Frame of a pool robot's lift-out dirt container. Origin: centre of the inlet tube's top rim, on which it rests; y rearward, z up.

- Tube: 165 × 35 mm outside, 22.5 high. Up to 10 m³/h of dirty water enters.
- A silicone flap, 1.5 mm thick, closes the inlet. Four 2.6 mm holes, 44 apart at y −14.5, hold it.
- It holds four panels of 0.5 mm polyester filter fabric, and 2.5 litres or more.
- Guide ribs: x ±119.6, and y −30.4.
- Motor box edge: y −40.5, z 116 to 123.5. Rear wall: y 58.5, bevelled 20 mm at its foot.
- The lid's foam presses the rim with 13 N on a 208.5 mm radius about y −105.7, z −39.2, about 3 mm lower at mid-front. A latch sweeps the front edge's middle 44 mm.
- Lifting bar: 9.5 mm, y 10, z 116, screwed through the sides (ST2.9).
- Lifted full: 35 N. 20,000 a year.

Clogging decides this part, so the walls are mostly window: eight in front, four behind and one each side, about 510 cm² in all. At 10 m³/h the water crosses them at 54 mm/s.

Gluing or clipping four fabrics leaves edges where sand gets by. I mould the frame on to them instead, in polypropylene, which is processed below polyester's melting point and lets dirt rinse off. Walls are 2 mm.

The throat slips over the inlet tube with about 0.5 mm a side. Its mouth flares by 4 mm, because the user lowers it without seeing the tube. A grid in the throat rests on the tube's rim. Its three bars hold up the flap when the basket is lifted full.

A flange widens the rim to 5 mm for the foam and is cut away where the latch passes. The lid presses forward as well as down, so two fins reach to the motor box and stop the basket from tipping.

The part in build123d (millimetres):

```python
"""Basket. The centre of the inlet tube's top rim, the brief's origin, lies at (0, 175, 40) here."""

from functools import cache
from math import cos, radians, sin, tan
from build123d import *

SIDES = (1, -1)
WALL = 2.5
DRAFT = 1
LEAST_DRAFT = 0.6
SMALL_HOLE = 3.2
ROOF_START = (0, 227.5)
ROOF_ARCS = ((640, 3, 14), (215, 14, 75))  # radius, slope from, slope to
RECESS_FRONT = 44
RECESS_FLOOR_Z = 215.5
RECESS_SLOPE = 8.7
RECESS_HALF = 43
RECESS_SPREAD = 10
RECESS_BANK = 64
KNOB_AT = (102, 64)
KNOB_SEAT_Z = 220
KNOB_SEAT_D = 25
SOCKET_AT = (101, 35)
SOCKET_SEAT_Z = 221
SOCKET_SEAT_D = 23
LATCH_NOTCH_X = 18
LID_WALL = 2.4
HEEL = (214, 38)
INLET_X = 80
INLET_Y = (160, 190)
INLET_Z = (11, 40)
DRAIN_X = 108
DRAIN_Y = (150, 178)
DRAIN_PEG_Y = 140
SCRAPER_X = 110
SCRAPER_SCREWS = [(x, 205) for x in (-90, 0, 90)]
BOX_Y = (43, 124.5)
BOX_Z = (56, 160)
FLANGE = 10
FLANGE_THICK = 4
PLATE = 1.52  # 16 gauge sheet
BATTERY = (116, 68, 38)  # twelve 18650 cells, with the protection board on one end
STRAP_X = 70
STRAP_WIDTH = 12
BASKET_X = 121
BASKET_Y = (143, 231)
BASKET_Z = 21
BASKET_WALL = 2
BASKET_FLANGE = 3
BASKET_FIN_X = 110
GASKET_GAP = 4.1
THROAT_Z = 42
THROAT_LEAD = 4
THROAT_BARS = 3  # they carry the flap under a full basket of water
HANDLE_AT = (185, 156)
MESH = 0.5
FLAP_THICK, INLET_FLAP_THICK = 1, 1.5
PEG, PEG_HOLE = 3.4, 2.6
FLAP_PEGS = [(x, INLET_Y[0] + 0.5) for x in (-66, -22, 22, 66)]
FRONT_PANE = (48, 184)
REAR_PANE = (48, 116)
PANE_X = 106
PANE_LAP = 5
DRAIN_PEGS = [(s * DRAIN_X + x, DRAIN_PEG_Y) for s in SIDES for x in (-13, 13)]


def polar(centre, r, angle):
    return centre[0] + r * cos(radians(angle)), centre[1] + r * sin(radians(angle))


def lean(length, angle=DRAFT):
    return abs(length) * tan(radians(angle))


def both(x):
    return -x, x


def grown(span, by):
    return span[0] - by, span[1] + by


class Boss(BasePartObject):
    """A round feature, d across at z0, that narrows by its draft on the way to z1; lead chamfers a bore's mouth or a spigot's end."""

    def __init__(self, d, z0, z1, draft=DRAFT, mode=Mode.ADD, lead=0):
        base = Plane((0, 0, z0), x_dir=(1, 0, 0), z_dir=(0, 0, z1 - z0))
        length = abs(z1 - z0)
        body = Solid.make_cone(d / 2, d / 2 - lean(length, draft), length, base) if draft else Solid.make_cylinder(d / 2, length, base)
        if lead and mode == Mode.SUBTRACT:
            body += Solid.make_cone(d / 2 + lead, d / 2 - lead, 2 * lead, base)
        elif lead:
            body = body.chamfer(lead, None, body.edges().sort_by(Axis(base.origin, base.z_dir))[-1:])
        super().__init__(body, mode=mode)


class Pad(BasePartObject):
    """A block over the spans x and y at z0, with corner radius r, that narrows by its draft on the way to z1."""

    def __init__(self, x, y, z0, z1, r=0, draft=DRAFT, mode=Mode.ADD):
        block = Solid.make_box(abs(x[1] - x[0]), abs(y[1] - y[0]), abs(z1 - z0), Plane((min(x), min(y), min(z0, z1))))
        if r:
            block = block.fillet(r, block.edges().filter_by(Axis.Z))
        if draft:
            block = block.draft(block.faces().sort_by(Axis.Z)[1:-1], Plane((0, 0, z0), z_dir=(0, 0, z1 - z0)), draft)
        super().__init__(block, mode=mode)


class Turned(BasePartObject):
    """The profile [(r, z), ...] revolved about z, all round or through an angle to each side of x."""

    def __init__(self, *profile, angle=360, mode=Mode.ADD):
        face = Face(Wire.make_polygon([(r, 0, z) for r, z in profile]))
        super().__init__(Solid.revolve(face.rotate(Axis.Z, -angle / 2 % 180 - 180 if angle < 360 else 0), angle, Axis.Z), mode=mode)


class Across(BasePartObject):
    """The side profile [(y, z), ...] extruded from x0 to x1."""

    def __init__(self, x0, x1, *profile, mode=Mode.ADD):
        super().__init__(Solid.extrude(Face(Wire.make_polygon([(x0, y, z) for y, z in profile])), (x1 - x0, 0, 0)), mode=mode)


def roof_arcs(depth):
    """Centre, radius and slopes of the arcs that lie at a depth under the roof line."""
    point, arcs = ROOF_START, []
    for r, start, end in ROOF_ARCS:
        centre = polar(point, r, 270 - start)
        point = polar(centre, r, 90 - end)
        arcs.append((centre, r - depth, start if arcs else -start, end))
    return arcs


@cache
def under_roof(depth, half=200):
    """All that lies more than a depth under the roof line."""
    with BuildPart() as part:
        with BuildSketch(Plane.YZ):
            with BuildLine():
                arcs = [ThreePointArc(*(polar(c, r, 90 - a) for a in (a0, (a0 + a1) / 2, a1))) for c, r, a0, a1 in roof_arcs(depth)]
                front, tail = arcs[0] @ 0, arcs[-1] @ 1
                Polyline(tail, (tail.X, 0), (-100, 0), (-100, front.Y), front)
            make_face()
        extrude(amount=half, both=True)
    return part.part


@cache
def top_form(depth):
    """The solid under deck and lid, with the sunken centre, at a depth under their surface."""
    floor = Plane((0, RECESS_FRONT, RECESS_FLOOR_Z), x_dir=(1, 0, 0), z_dir=(0, sin(radians(RECESS_SLOPE)), cos(radians(RECESS_SLOPE))))
    half = RECESS_HALF + depth * tan(radians(45 - RECESS_BANK / 2))
    with BuildPart() as recess:
        with BuildSketch(floor.offset(-depth)):
            Polygon((-half, -depth), (half, -depth), (half + lean(130, RECESS_SPREAD), 130), (-half - lean(130, RECESS_SPREAD), 130), align=None)
        extrude(amount=20)
        banks = [f for f in recess.faces() if abs(f.normal_at().X) > 0.5]
        draft(banks, floor.offset(-depth), -RECESS_BANK)
    with BuildPart() as part:
        add(under_roof(depth, 150))
        add(recess.part, mode=Mode.SUBTRACT)
        for at, d, z in ((KNOB_AT, KNOB_SEAT_D, KNOB_SEAT_Z), (SOCKET_AT, SOCKET_SEAT_D, SOCKET_SEAT_Z)):
            with Locations(at):
                Boss(d + 1.6 * depth, z - depth, 235, -10, Mode.SUBTRACT)
    return part.part


def peg(z0, way, flap):
    """A peg with a small head, which a silicone flap is pulled over."""
    r = PEG / 2
    return [(0, z0), (r, z0), (r, z0 + way * (flap + 0.2)), (r + 0.2, z0 + way * (flap + 0.5)), (r - 0.4, z0 + way * (flap + 2)), (0, z0 + way * (flap + 2))]


def basket_form(depth):
    with BuildPart() as form:
        Pad(both(BASKET_X - depth), grown(BASKET_Y, -depth), 205, BASKET_Z + depth, 6 - depth, LEAST_DRAFT)
        heel = HEEL[0] - 2 - 1.4 * depth
        Across(-150, 150, (heel - 5, BASKET_Z - 5), (heel + 30, BASKET_Z - 5), (heel + 30, BASKET_Z + 30), mode=Mode.SUBTRACT)
    return form.part


def side_pane(lap):
    front, rear = grown(BASKET_Y, lap - 14)
    return [(front, FRONT_PANE[0] - lap), (rear, FRONT_PANE[0] - lap), (rear, 120 + 0.6 * lap), (front, 165 + 1.9 * lap)]


def sheet(outline, thickness, radius, holes=(), hole=0):
    """A flat piece cut from sheet."""
    with BuildPart() as part:
        with BuildSketch() as flat:
            Polygon(*outline, align=None)
            fillet(flat.vertices(), radius)
            if holes:
                with Locations(*holes):
                    Circle(hole / 2, mode=Mode.SUBTRACT)
        extrude(amount=thickness)
    return part.part


def oblong(x, y):
    return [(x[0], y[0]), (x[1], y[0]), (x[1], y[1]), (x[0], y[1])]


FLATS = {
    "front_mesh": (oblong(both(PANE_X + PANE_LAP), grown(FRONT_PANE, PANE_LAP)), MESH, 3),  # polyester monofilament, 180 micron
    "rear_mesh": (oblong(both(PANE_X + PANE_LAP), grown(REAR_PANE, PANE_LAP)), MESH, 3),
    "side_mesh": (side_pane(PANE_LAP), MESH, 3),
    "inlet_flap": (oblong(both(INLET_X + 2), (INLET_Y[0] - 4.5, INLET_Y[1] + 3)), INLET_FLAP_THICK, 4, FLAP_PEGS, PEG_HOLE),
    "drain_flap": (oblong(both(21), (DRAIN_PEG_Y - 6, DRAIN_Y[1] + 6)), FLAP_THICK, 4, [(x - DRAIN_X, y) for x, y in DRAIN_PEGS[:2]], PEG_HOLE),
    "scraper_strip": (oblong(both(SCRAPER_X - 2), both(5)), PLATE, 3, [(x, 0) for x, _ in SCRAPER_SCREWS], SMALL_HOLE),
    "battery_pad": (oblong(both(BATTERY[0] / 2 - 6), both(STRAP_WIDTH / 2)), 2, 2),
    "battery_strap": (oblong(both(STRAP_X + 5), both(STRAP_WIDTH / 2)), PLATE, 3, [(s * STRAP_X, 0) for s in SIDES], SMALL_HOLE),
}


def make_front_mesh():
    return sheet(*FLATS["front_mesh"])


def make_rear_mesh():
    return sheet(*FLATS["rear_mesh"])


def make_side_mesh():
    return sheet(*FLATS["side_mesh"])


def on_wall(origin, x_dir, outward):
    """A mesh panel, flush with the inside of one of the basket's drafted walls; the panel's y is the height."""
    inward, x_dir = -Vector(outward), Vector(x_dir)
    foot = Vector(origin) + inward * lean(205, LEAST_DRAFT)
    rise = Vector(0, 0, 1) - inward * tan(radians(LEAST_DRAFT))
    normal = x_dir.cross(rise).normalized()
    return Location(Plane(foot - normal * MESH * (normal.dot(inward) > 0), x_dir=x_dir, z_dir=normal))


FRONT_MESH_AT = on_wall((0, BASKET_Y[0] + BASKET_WALL, 0), (1, 0, 0), (0, -1, 0))
REAR_MESH_AT = on_wall((0, BASKET_Y[1] - BASKET_WALL, 0), (1, 0, 0), (0, 1, 0))
SIDE_MESHES_AT = [on_wall((s * (BASKET_X - BASKET_WALL), 0, 0), (0, 1, 0), (s, 0, 0)) for s in SIDES]


def meshes():
    """The four panels as they lie on the mould's core; the frame is moulded into their edges."""
    return [FRONT_MESH_AT * make_front_mesh(), REAR_MESH_AT * make_rear_mesh(), *[at * make_side_mesh() for at in SIDE_MESHES_AT]]


rim = LID_WALL + GASKET_GAP
with BuildPart() as flange:
    Pad(both(BASKET_X + BASKET_FLANGE), grown(BASKET_Y, BASKET_FLANGE), 205, 100, 6 + BASKET_FLANGE, LEAST_DRAFT)
    add(top_form(rim + BASKET_WALL), mode=Mode.SUBTRACT)
    Pad(both(LATCH_NOTCH_X + 4), (BOX_Y[1], BASKET_Y[0] + 1), 100, 205, draft=0, mode=Mode.SUBTRACT)  # the latch swings past here
with BuildPart() as fins:  # they lean on the motor box, so that the lid can't tip the basket forward
    rest = BOX_Y[1] + FLANGE
    with Locations(*[(s * BASKET_FIN_X, 0) for s in SIDES]):
        Pad(both(1.2), (rest, BASKET_Y[0] + BASKET_WALL), 205, 140, draft=LEAST_DRAFT)
    Across(-BASKET_X, BASKET_X, (rest, BOX_Z[1] - FLANGE_THICK), (BASKET_Y[0] + 2, 142), (BASKET_Y[0] + 2, 130), (rest, 130), mode=Mode.SUBTRACT)
with BuildPart() as basket:
    add([basket_form(0), flange.part, fins.part])
    add(top_form(rim), mode=Mode.INTERSECT)
    add(basket_form(BASKET_WALL), mode=Mode.SUBTRACT)
    sleeve = WALL + 0.4  # the throat slips over the chassis's inlet
    Pad(both(INLET_X + sleeve + BASKET_WALL), grown(INLET_Y, sleeve + BASKET_WALL), BASKET_Z + BASKET_WALL, THROAT_Z, 7)
    flare = sleeve + THROAT_LEAD
    Pad(both(INLET_X + flare + 1), grown(INLET_Y, flare + 1), BASKET_Z + BASKET_WALL, BASKET_Z + 2 * THROAT_LEAD, 10, 30)
    Pad(both(INLET_X + sleeve), grown(INLET_Y, sleeve), BASKET_Z, INLET_Z[1], 5, mode=Mode.SUBTRACT)
    Pad(both(INLET_X + flare), grown(INLET_Y, flare), BASKET_Z, BASKET_Z + 2 * THROAT_LEAD, 5 + THROAT_LEAD, 30, Mode.SUBTRACT)
    cell = 2 * (INLET_X - 1) / (THROAT_BARS + 1)
    with GridLocations(cell, 0, THROAT_BARS + 1, 1):
        Pad(both(cell / 2 - 1), (INLET_Y[0] + 6, INLET_Y[1] - 1), INLET_Z[1], THROAT_Z, 3, 0, Mode.SUBTRACT)
    with Locations(*FLAP_PEGS):
        Turned(*peg(THROAT_Z, 1, INLET_FLAP_THICK))
    pitch, middle = (2 * PANE_X + 4) / 4, sum(FRONT_PANE) / 2
    with Locations(Plane.XZ), Locations(*[(k * pitch - PANE_X, 0) for k in range(4)]):
        for heights in ((FRONT_PANE[0], middle - 2), (middle + 2, FRONT_PANE[1])):
            Pad((0, pitch - 4), heights, -BASKET_Y[0] + 1, -BASKET_Y[0] - 6, 3, 0, Mode.SUBTRACT)
        Pad((0, pitch - 4), REAR_PANE, -BASKET_Y[1] - 1, -BASKET_Y[1] + 6, 3, 0, Mode.SUBTRACT)
    for s in SIDES:
        Across(s * (BASKET_X - 6), s * (BASKET_X + 1), *side_pane(0), mode=Mode.SUBTRACT)
    with Locations(Plane.YZ * Pos(*HANDLE_AT)):
        Boss(SMALL_HOLE, -BASKET_X, BASKET_X, 0, Mode.SUBTRACT)
    add(meshes(), mode=Mode.SUBTRACT)

result = basket.part
```
